Power for a rail vehicle comes from cables at 10 kHz, through ferrite cores on the sides of its motor housings. I need the carrier that holds one set of cores and screens the housing from their stray field.

Zero is on the housing's wall, level with the cores' middle; y points out toward the cables.
- Wall: M4 threads at x ±62, z -35 and +32.
- Cores: 83 high and 61 deep, in two rows 60 and 20 long, which together lie within x ±54.5. The rows change ends on the opposite wall. They are glued in, with 0.5 mm of elastic glue above and below.
- Coils: they overhang the cores to x ±67.5, but only within z ±13.5 and from y 8 outward.

A complete set weighs roughly 1.2 kg. The screws must stay within reach once cores and coils are in. The air is clean and at 23 °C, and surfaces are wiped with alcohol. There are four sets to a vehicle, 1,600 a year.

A channel of 1 mm aluminium sheet carries the cores and screens the housing at once. The stray field drives currents in the sheet that oppose it, and aluminium carries them with less heat than stainless steel would. The part is laser-cut and bent twice. The alloy is 5052, which takes an inner radius of 1 mm where hard 6061 could crack.

The channel is 84 mm high inside, so cores of 83 mm get their 0.5 mm of glue above and below. Its flanges reach 62 mm out from the wall and end level with the cores, whose limbs they cover along the full depth. They are 109 mm long, like the two rows.

The back runs on to 134 mm. The ears at its ends take the four M4 screws, clear of the coils' overhang, so a driver reaches them on the finished set. The ears are 81 mm high and stop 0.5 mm short of the bends, which leaves the bends' ends free.

All holes lie in pairs about the middle, so one shield serves both walls.

The part in OpenSCAD (millimetres):

```openscad
// Pickup shield.

$fn = 96;

CLEAR_4 = 4.5;
HOUSING_L = 134;
SHIELD_T = 1;
CORE_H = 83;
CORE_DEPTH = 61;
CORE_T = 20;
CORE_GAP = 0.5;  // of elastic glue between the outer limbs and the shield
CORE_Z = SHIELD_T + CORE_GAP + CORE_H / 2;
SHORT_CORE_X = -44.5;
SHIELD_SCREW_X = 62;
SHIELD_SCREW_Z = [8, 75];

half = CORE_Z - SHIELD_T / 2;
reach = SHIELD_T + CORE_DEPTH;
eps = 0.01;

// A rectangle from x = 0 to l, h high, with its two corners at x = 0 rounded.
module round_end(l, h, r) {
    hull() {
        for (side = [-1, 1])
            translate([r, side * (h / 2 - r)]) circle(r);
        translate([l - r, -h / 2]) square([r, h]);
    }
}

// The section of a U of sheet t thick, bent with inner radius r.
module strip(t, r) {
    difference() {
        round_end(reach, 2 * half + t, r + t);
        translate([t, 0]) round_end(reach, 2 * half - t, r);
    }
}

module rounded_rectangle(l, h, r) {
    offset(r) square([l - 2 * r, h - 2 * r], center = true);
}

difference() {
    union() {
        rotate([90, 0, 90])
            linear_extrude(2 * (CORE_T / 2 - SHORT_CORE_X), center = true)
                strip(SHIELD_T, SHIELD_T);
        translate([0, SHIELD_T, 0])
            rotate([90, 0, 0])
                linear_extrude(SHIELD_T)
                    rounded_rectangle(HOUSING_L, CORE_H - 2, 2);
    }
    for (x = [-SHIELD_SCREW_X, SHIELD_SCREW_X], z = SHIELD_SCREW_Z)
        translate([x, -eps, z - CORE_Z])
            rotate([-90, 0, 0])
                cylinder(d = CLEAR_4, h = SHIELD_T + 2 * eps);
}
```
